This part holds the worm of a robot's pan or tilt gear; the worm lies along y through the origin, and its 80 mm wheel turns about an upright axis at x = 46.7 mm. Below, at z = -29, is the housing's pad, with M5 screws at x = -7, y = ±29.5 and 4 mm dowels at x = -7, y = ±20; bearings of 22 × 7 mm start at y = -31.5 and 27; a 0.5 mm shim fills the gap from the near bearing to a motor plate, which closes the end at y = 34.5, on M3 at (x, z) = (10.5, -23), (10.5, 10.5), (0.5, -16); a sensor lies at z = 15, on M3 at x = -11 and 2 mm pins at x = -5, all at y = ±29.5; a cable fork takes M3 at x = 10, z = -23 and -14 on the other end. A 72 mm hub on the wheel's axis reaches up to z = -14; the worm thrusts with up to 1,700 N, and a tilt stop strikes at x = 15, z = -20 to -14, with 1 kN; 400 yearly.

Both bearings must share one axis, so I mill the carrier from a single block of 6061, 30 × 69 × 44 mm, with a base of 8 mm and two 10 mm cheeks. The 21.99 mm bore goes through both cheeks from the motor end and stops at a 3 mm lip in the far one, which takes the thrust one way; the motor plate takes it the other way.

The cheeks stand 49 mm apart. Sharp inner corners would lie 40.06 mm from the wheel's axis, and the 80 mm wheel would clear them by only about 0.1 mm. An error of 0.1 mm on each of a cheek's two faces takes 0.14 mm, so the wheel could rub. Both corners therefore have a 0.5 mm chamfer from the top down to z = -8, below the wheel's teeth and above the tilt stop; that leaves about 0.4 mm, more than such errors take. Between the cheeks the base is cut back to 19 mm wide, which leaves 6.7 mm to the 72 mm hub.

The gap is open on both sides, so a plain cutter runs straight through. The tilt stop lands flat on a cheek's side: 1 kN on about 6 × 9 mm is 19 MPa. Screws clamp the carrier once the mesh is set. I then ream the dowel holes through housing and carrier together at 3.97 mm, since holes finished beforehand would not line up, and open the carrier's alone to 4.02 mm. The dowels, tight in the housing and sliding in the carrier, fix it.

CAD program (build123d, mm):

```python
"""Worm carrier. The origin is the middle of the wheel, so the worm's axis lies at x = -46.7."""

import math
from build123d import *

PITCH = {2.5: 0.45, 3: 0.5, 4: 0.7, 5: 0.8, 6: 1, 8: 1.25}
UP = (Align.CENTER, Align.CENTER, Align.MIN)


def cos(degrees):
    return math.cos(math.radians(degrees))


def tan(degrees):
    return math.tan(math.radians(degrees))


def both_sides(points):
    return [(x, side * y) for x, y in points for side in (-1, 1)]


def outline(corners):
    """A face through corners (x, y) or (x, y, radius)."""
    with BuildSketch(mode=Mode.PRIVATE) as sketch:
        turn = sum(a[0] * b[1] - a[1] * b[0] for a, b in zip(corners, [*corners[1:], corners[0]]))
        Polygon(*[c[:2] for c in (corners if turn > 0 else corners[::-1])], align=None)
        for x, y, *radius in corners:
            if radius and radius[0]:
                fillet(sketch.vertices().sort_by_distance((x, y, 0))[0], radius[0])
    return sketch.sketch


def prism(corners, low, high, plane=Plane.XY):
    """Extrudes an outline along the plane's normal."""
    face = outline(corners)
    with BuildPart(mode=Mode.PRIVATE) as part:
        with BuildSketch(plane.offset(low)):
            add(face)
        extrude(amount=high - low)
    return part.part


def turned(profile):
    """Revolves a closed profile of (diameter, z) or (diameter, z, radius) about z."""
    face = outline([(d / 2, *rest) for d, *rest in profile])
    with BuildPart(mode=Mode.PRIVATE) as part:
        with BuildSketch(Plane.XZ):
            add(face)
        revolve(axis=Axis.Z)
    return part.part


def axis_at(origin, way):
    """A place whose z points along way."""
    return Plane(origin, z_dir=way).location


def level(z):
    return Plane.XY.offset(z)


def drilled(d, depth, thread=0):
    """A blind hole down from z = 0 with a drill's point; thread: the depth that is tapped M d."""
    core = d - PITCH[d] if thread else d
    mouth = [(d, 0), (d, -thread), (core, -thread)] if thread else [(d, 0)]
    return turned([(0, 0), *mouth, (core, -depth), (0, -depth - core / 2 / tan(59))])


def cut_at(places, tool):
    """Subtracts a tool at each place from the part being built."""
    add([place * tool for place in places], mode=Mode.SUBTRACT)


def pin(d, low, high):
    return Solid.make_cylinder(d / 2, high - low, level(low))


def up_at(points, z):
    """Places on a level, z pointing up."""
    return [Pos(x, y, z) for x, y in points]


def down_at(points, z):
    return [Pos(x, y, z) * Rot(180, 0, 0) for x, y in points]


MODULE = 1.5
WHEEL_TEETH = 50
WORM_D = 18
LEAD_ANGLE = math.degrees(math.asin(MODULE / WORM_D))  # under 5 degrees: it locks itself at rest, and on the move the stepper holds it too
WHEEL_PITCH_D = WHEEL_TEETH * MODULE / cos(LEAD_ANGLE)
WORM_X = -round((WHEEL_PITCH_D + WORM_D) / 2 + 0.05, 1)
WORM_BEARING = (8, 22, 7)
WORM_SEAT_D = 21.99
CARRIER_Z, CARRIER_R, CARRIER_GAP, CARRIER_HALF_L, CARRIER_BASE = -29, 15, 24.5, 34.5, (19, 8)
CARRIER_SCREWS = both_sides([(WORM_X - 7, 29.5)])
CARRIER_DOWELS = both_sides([(WORM_X - 7, 20)])
DOWEL_D = 4
READ_HEAD_SCREWS = both_sides([(WORM_X - 11, 29.5)])
READ_HEAD_PINS = both_sides([(WORM_X - 5, 29.5)])
READ_HEAD_PIN = (2, 1.5)
FORK_SCREWS = [(WORM_X + 10, -23), (WORM_X + 10, -14)]  # x, z on the carrier's far end
MOTOR_PLATE_SCREWS = [(10.5, -23), (10.5, 10.5), (0.5, -16)]  # x and z from the worm's axis


def along_worm(y, z=0):
    """A place on the worm's axis (or z above it) whose z runs toward the motor plate and whose y points down."""
    return Pos(WORM_X, y, z) * Rot(-90, 0, 0)


WORM_FAR = -CARRIER_GAP
CARRIER_RELIEF = [(WORM_X + CARRIER_R + 8, -CARRIER_GAP), (WORM_X + CARRIER_R + 8, CARRIER_GAP), (WORM_X - CARRIER_R + CARRIER_BASE[0], CARRIER_GAP, 7), (WORM_X - CARRIER_R + CARRIER_BASE[0], -CARRIER_GAP, 7)]
CORNER_CHAMFER, CHAMFER_Z = 0.5, -8  # on the cheeks' inner corners, from the top down past the wheel's teeth
CORNER_CUT = [(WORM_X + CARRIER_R - CORNER_CHAMFER - 1, CARRIER_GAP - 1), (WORM_X + CARRIER_R + 1, CARRIER_GAP - 1), (WORM_X + CARRIER_R + 1, CARRIER_GAP + CORNER_CHAMFER + 1)]

with BuildPart() as carrier:
    with Locations((WORM_X, 0, CARRIER_Z)):
        Box(2 * CARRIER_R, 2 * CARRIER_HALF_L, CARRIER_R - CARRIER_Z, align=UP)
    with Locations((WORM_X, 0, CARRIER_Z + CARRIER_BASE[1])):
        Box(2 * CARRIER_R, 2 * CARRIER_GAP, 50, align=UP, mode=Mode.SUBTRACT)
    add(prism(CARRIER_RELIEF, CARRIER_Z, 0), mode=Mode.SUBTRACT)
    for side in (-1, 1):
        add(prism([(x, side * y) for x, y in CORNER_CUT], CHAMFER_Z, CARRIER_R + 1), mode=Mode.SUBTRACT)
    cut_at([along_worm(0)], pin(WORM_SEAT_D, WORM_FAR - WORM_BEARING[2], CARRIER_HALF_L) + pin(18, -CARRIER_HALF_L, 0))
    cut_at(down_at(CARRIER_SCREWS, CARRIER_Z), drilled(5, 13, 10))
    cut_at(up_at(CARRIER_DOWELS, CARRIER_Z), pin(DOWEL_D + 0.02, 0, CARRIER_BASE[1]))
    cut_at(up_at(READ_HEAD_SCREWS, CARRIER_R), drilled(3, 7.5, 5.5))
    cut_at(up_at(READ_HEAD_PINS, CARRIER_R), drilled(READ_HEAD_PIN[0] + 0.1, READ_HEAD_PIN[1] + 0.5))
    cut_at([axis_at((x, -CARRIER_HALF_L, z), (0, 1, 0)) for x, z in FORK_SCREWS], pin(3, 0, CARRIER_HALF_L - CARRIER_GAP))
    cut_at([along_worm(CARRIER_HALF_L, z) * Pos(x, 0) for x, z in MOTOR_PLATE_SCREWS], pin(3, CARRIER_GAP - CARRIER_HALF_L, 0))

result = carrier.part
```
